One side of a cart's electronics box needs a cover that comes off for service and lets cooling air in. 100 are made a year.

Datum: the middle of the box's lower edge. Depth counts outward from the box wall.
- Three M4 standoffs end 4 mm out: one at the middle, height 13, and two 125 mm to either side, height 137.
- A foam seal 308 x 108 mm, centred at height 75, presses back over its whole frame.
- The fan's bore is 76 mm, centred at height 75. A rain hood will be welded on round it.
- The box lid has a skirt down to height 142, its inner face 7 mm out.
- Below the box the chassis wall stands 15 mm inward from the box wall.
- Two motors leave a gap of 323 mm through which the cover must come out.
- Spray falls from above.

The way out between the motors sets the length: 316 mm leaves about 3.5 mm at each end. I use 2 mm 5052 aluminium, laser cut and folded; it resists the weather unpainted and welds to a hood of the same sheet.

The top edge lies at height 148, so the lid's skirt covers it by 6 mm and water runs off outside. With the screws out, the door drops 8 mm, clears the skirt and pulls straight away.

Only one screw holds the lower edge, and the foam pushes along all of it. That edge is therefore folded inward under the box, with 1 mm of air below the box floor. The flange is 16 mm deep over the door's outer face, which keeps it 5 mm clear of the chassis wall when the door drops.

A 76 mm hole matches the fan, and three 4.5 mm holes take the M4 screws.

The model, in CadQuery:

```python
"""Fan door."""

import cadquery as cq

TUB_WAIST = 365
BOX_X = 160
BOX_H = 156
BOX_T = 2
SEAL_GAP = 4
WALL_H = BOX_H - BOX_T - SEAL_GAP
DOOR_X, DOOR_DROP, DOOR_RETURN, DOOR_TOP = BOX_X - 2, 3, 16, WALL_H - 2  # the doors come out between the motors
DOOR_SCREWS = ((0, 13), (-125, 137), (125, 137))  # one below, two above
FAN_BORE = 76
FAN_Z = 440
CLEAR = {3: 3.4, 4: 4.5, 5: 5.5, 6: 6.6, 8: 9}  # ISO 273


def make_box_door():
    """Origin: on the outer face, at the middle of the box's underside; z points into the box."""
    t, b = BOX_T, 2 * BOX_T
    return (
        cq.Workplane("YZ")
        .moveTo(DOOR_TOP, 0)
        .lineTo(b - DOOR_DROP, 0)
        .tangentArcPoint((-DOOR_DROP, b), relative=False)  # stiffens the edge against the gasket
        .lineTo(-DOOR_DROP, DOOR_RETURN)
        .lineTo(t - DOOR_DROP, DOOR_RETURN)
        .lineTo(t - DOOR_DROP, b)
        .tangentArcPoint((b - DOOR_DROP, t), relative=False)
        .lineTo(DOOR_TOP, t)
        .close()
        .extrude(DOOR_X, both=True)
        .edges("|Z and >Y")
        .fillet(3)
        .copyWorkplane(cq.Workplane("XY"))
        .pushPoints(DOOR_SCREWS)
        .circle(CLEAR[4] / 2)
        .cutBlind(t)
    )


def make_fan_door():
    return (
        make_box_door()
        .copyWorkplane(cq.Workplane("XY"))
        .center(0, FAN_Z - TUB_WAIST)
        .circle(FAN_BORE / 2)
        .cutBlind(BOX_T)
    )


result = make_fan_door()
```
